Task: the short shaft that brings the drive from a mitre gear into the last reducer of a robot's wrist.

Distances run along the shaft from the point where the mitre gears' axes meet. The gear has a 12 mm bore and a 4 mm key, starts at 13 and has its back at 30; its teeth bear at a mean radius of 16 mm, 16 from the meeting point. A 6204 bearing (20 mm bore, 14 wide) sits in the housing from 50 to 64. The reducer's input begins at 108, with a 12 mm bore, a 4 mm keyway and more than 40 mm of depth; its end face is 26 mm across and may take thrust. Up to the bearing the housing leaves a 42 mm bore. Gear and bearing are put on from the gear's end.

The shaft carries 12 N m at peak, reversing, and runs at up to 2,250 rpm in grease. The mesh must hold its setting. Forty a year.

The gear pushes the shaft away from the meeting point, so each step passes that thrust on. The gear's back rests on an 18 mm step at 30. Beyond the bearing the shaft is 26 mm thick and fills the whole length to the reducer, whose end face takes the push. The same 26 mm step stops the bearing when it is pressed on. A 6204 asks for a shoulder of 25.6 mm, and a 24 mm step would be too low: its chamfer would leave a flat 23 mm across, and the rounded corner of the bearing's bore reaches to 22 or 23, so at most 0.5 mm would bear. At 26 mm the flat is 25 mm across and at least 1 mm bears, which also suits the reducer's end face.

With the reducer's input as second support, one bearing is enough. Both ends are 12.01 mm and the bearing's journal is 20.01, all ground for a tight fit.

The thin ends decide the steel. Under the keyseat about 9.5 mm of sound diameter is left: 16 × 12,000 / (π × 9.5³) = 71 MPa of twist, reversing. The overhung gear bends its end as well: 12,000 / 16 = 750 N at the teeth, 13.5 mm from the keyseat's inner end, gives 32 × 750 × 13.5 / (π × 9.5³) = 120 MPa. Together that is √(120² + 3 × 71²) = 172 MPa. The shaft is turned from quenched and tempered 42CrMo4, which bears about 500 MPa in reversed bending and about 250 with the notch of a keyseat, so it holds. The gear's keyseat is 16 mm long. The reducer's is 28, within the 36 mm that enters it.

CAD program (build123d, mm):

```python
"""J6 input shaft."""

import math
from typing import NamedTuple
from build123d import *

FRONT = Vector(1, 0, 0)
FAR = Vector(0, 1, 0)
UP = Vector(0, 0, 1)
SEAT = 0.01  # off a bearing's housing, N7, and on a small ball bearing's journal, k5
LEAD_IN = 0.5
DRILL_POINT = 140
KEYSEAT = {4: 2.5, 6: 3.5, 8: 4, 16: 6}  # DIN 6885: depth in the shaft, by the key's width


class Drilling(NamedTuple):
    """Like holes. way points out of the metal; metal may stand by over above the spots."""
    spots: list
    way: Vector
    d: float
    depth: float
    thread: float = 0
    full: float = 0  # depth that is tapped or reamed
    ream: float = 0
    counterbore: float = 0
    sunk: float = 0
    over: float = 0
    fine: float = 0  # the pitch, if it isn't coarse
    point: float = DRILL_POINT
    countersink: float = 0


class Pocket(NamedTuple):
    """A milled bore, slot or facing. Its length lies along the first axis of across(way); cored is the width that is open already."""
    at: Vector
    way: Vector
    length: float
    width: float
    corner: float
    depth: float
    cored: float = 0
    fit: bool = False
    island: float = 0
    free: bool = False  # nothing stands round it, so a face mill takes it
    lead_in: bool = True  # of a fit
    disc: float = 0  # it lies under metal, so a disc cutter of this diameter takes it from the side


class Turned(NamedTuple):
    """Outside and inside as (diameter, z) with z rising; grooves as (diameter, from, to), necks as (diameter, from, to, radius)."""
    outside: list
    inside: list = []
    grooves: list = []
    necks: list = []


class Reducer(NamedTuple):
    """A reducer with its output face on z = 0 and its input toward +z. Bolt rings: circle, thread, count."""
    output: float
    nose: float
    body: float
    flange: float
    flange_from: float
    flange_to: float
    length: float
    case_ring: tuple
    output_ring: tuple
    input: float
    bore: float
    key: float


def across(way):
    """The two axes that lie square to a main direction."""
    return (FAR, UP) if abs(way.X) > 0.9 else (FRONT, UP) if abs(way.Y) > 0.9 else (FRONT, FAR)


def polar(radius, angle, way=UP):
    u, v = across(way)
    return (u * math.cos(math.radians(angle)) + v * math.sin(math.radians(angle))) * radius


def keyseat(d, z, width, length):
    """A DIN 6885 A seat on the +x side of a shaft along z."""
    return Pocket(Vector(d / 2, 0, z), FRONT, width, length, width / 2, KEYSEAT[width])


def steps(start, *lands):
    """The (diameter, z) corners of a stepped shaft or bore, from lands as (diameter, where it ends)."""
    starts = [start, *(end for _, end in lands)]
    return [point for (d, end), begin in zip(lands, starts) for point in ((d, begin), (d, end))]


def seat(at, way, turn=0):
    """A place whose z points along way; turn is the angle of its x from the first axis of across(way) toward the second."""
    return Plane(Vector(at), polar(1, turn, way), way).location


WRIST_REDUCER = Reducer(92, 5, 113, 133, 24, 36, 55, (123, 5, 8), (78, 6, 6), 26, 12, 4)
MITRE_SHAFT_END, MITRE_KEY_AT, SMALL_KEY = 12, 21.5, (4, 16)  # the first two from the apex
J6_FACE = 163  # the J6 reducer's output, from the apex
J6_BEARING_TOP = 50
J6_INPUT = Turned(steps(MITRE_SHAFT_END, (12 + SEAT, 30), (18, J6_BEARING_TOP), (20 + SEAT, J6_BEARING_TOP + 14), (26, J6_FACE - WRIST_REDUCER.length), (12 + SEAT, 144)))
J6_INPUT_CUTS = {"mitre keyseat": keyseat(12, MITRE_KEY_AT, *SMALL_KEY), "reducer keyseat": keyseat(12, 126, 4, 28)}
ABOUT_Z = Location()


def revolved(profile, place=ABOUT_Z, mode=Mode.ADD):
    """Revolves (diameter, height) corners about the z of place."""
    axis = Plane(place)
    with BuildSketch(Plane(place * Plane.XZ.location)) as half:
        Polygon(*anticlockwise([(d / 2, z) for d, z in profile]), align=None)
    revolve(half.sketch, Axis(axis.origin, axis.z_dir), mode=mode)


def anticlockwise(points):
    area = sum(a[0] * b[1] - a[1] * b[0] for a, b in zip(points, points[1:] + points[:1]))
    return points if area > 0 else points[::-1]


def rounded(outline, plane=Plane.XY):
    """A sketch from (u, v, corner radius) corners."""
    with BuildSketch(plane) as sketch:
        Polygon(*anticlockwise([(u, v) for u, v, _ in outline]), align=None)
        for u, v, radius in outline:
            if radius:
                fillet(sketch.vertices().sort_by_distance((u, v, 0))[0], radius)
    return sketch.sketch


def hole_profile(hole):
    point = hole.d / 2 / math.tan(math.radians(hole.point / 2))
    mouth, deep = hole.counterbore or hole.thread or hole.ream, hole.sunk or hole.full
    upper = [(mouth, hole.over), (mouth, -deep), (hole.d, -deep)] if mouth else [(hole.d, hole.over)]
    if hole.countersink:
        upper[:1] = [(hole.countersink, 0), (upper[0][0], (upper[0][0] - hole.countersink) / 2)]
    return [(0, hole.over), *upper, (hole.d, -hole.depth), (0, -hole.depth - point)]


def cutter(cut):
    """What one hole or pocket takes away, below z = 0."""
    with BuildPart() as part:
        if isinstance(cut, Drilling):
            revolved(hole_profile(cut))
        elif cut.island:
            lead = [(cut.island, -LEAD_IN), (cut.island - 2 * LEAD_IN, 0)] if cut.fit else [(cut.island, 0)]
            revolved([*lead, (cut.width, 0), (cut.width, -cut.depth), (cut.island, -cut.depth)])
        elif cut.length == cut.width == 2 * cut.corner:
            lead = [(cut.width + 2 * LEAD_IN, 0), (cut.width, -LEAD_IN)] if cut.fit and cut.lead_in else [(cut.width, 0)]
            revolved([(0, 0), *lead, (cut.width, -cut.depth), (0, -cut.depth)])
        else:
            over = 0 if cut.disc or cut.fit else LEAD_IN
            with BuildSketch(Plane.XY.offset(over)):
                if min(cut.length, cut.width) == 2 * cut.corner:
                    SlotOverall(max(cut.length, cut.width), 2 * cut.corner, rotation=90 * (cut.width > cut.length))
                else:
                    RectangleRounded(cut.length, cut.width, cut.corner)
            extrude(amount=-cut.depth - over)
            if cut.fit:
                with BuildSketch():
                    SlotOverall(cut.length + 2 * LEAD_IN, cut.width + 2 * LEAD_IN)
                extrude(amount=-2 * LEAD_IN, taper=45)
    return part.part


def pointing(at, way):
    return seat(at, way) if max(map(abs, way)) > 0.9999 else Plane(at, UP if way.Y else FAR, way).location


def machined(cuts):
    """Takes the listed faces, bores and holes out of the part."""
    tools = []
    for cut in cuts.values():
        tool = cutter(cut)
        tools += [pointing(at, cut.way) * tool for at in (cut.spots if isinstance(cut, Drilling) else [cut.at])]
    if tools:
        add(tools, mode=Mode.SUBTRACT)


def chamfered(shape):
    """Outside and inside of a turned piece, with a lead-in at every square edge."""
    (d0, z0), (d1, z1) = shape.outside[0], shape.outside[-1]
    contours = []
    for points, side in ((shape.outside, 1), (shape.inside, -1)):
        result = []
        if points:
            first = (d0 if side < 0 and points[0][1] == z0 else 0, points[0][1])
            last = (d1 if side < 0 and points[-1][1] == z1 else 0, points[-1][1])
            path = [Vector(d / 2, z) for d, z in (first, *points, last)]
            for before, corner, after in zip(path, path[1:], path[2:]):
                a, b = corner - before, after - corner
                size = min(LEAD_IN, round(0.3 * min(a.length, b.length), 1))
                square = abs(a.dot(b)) < 1e-6 and a.cross(b).Z * side > 0
                result += [corner - a.normalized() * size, corner + b.normalized() * size] if square else [corner]
        contours.append([(round(2 * p.X, 3), round(p.Y, 3)) for p in result])
    return contours


def turned(shape, place=ABOUT_Z):
    outside, inside = chamfered(shape)
    revolved([(0, outside[0][1]), *outside, (0, outside[-1][1])], place)
    if inside:
        revolved([(0, inside[0][1]), *inside, (0, inside[-1][1])], place, Mode.SUBTRACT)
    for d, start, end in shape.grooves:
        revolved([(d, start), (d + 8, start), (d + 8, end), (d, end)], place, Mode.SUBTRACT)
    for d, start, end, radius in shape.necks:
        outer = d / 2 + radius + 0.5
        revolve(rounded([(d / 2, start, radius), (outer, start, 0), (outer, end, 0), (d / 2, end, radius)], Plane(place * Plane.XZ.location)), Axis(place), mode=Mode.SUBTRACT)


shape = J6_INPUT
cuts = J6_INPUT_CUTS

with BuildPart() as part:
    turned(shape)
    machined(cuts or {})

result = part.part
```
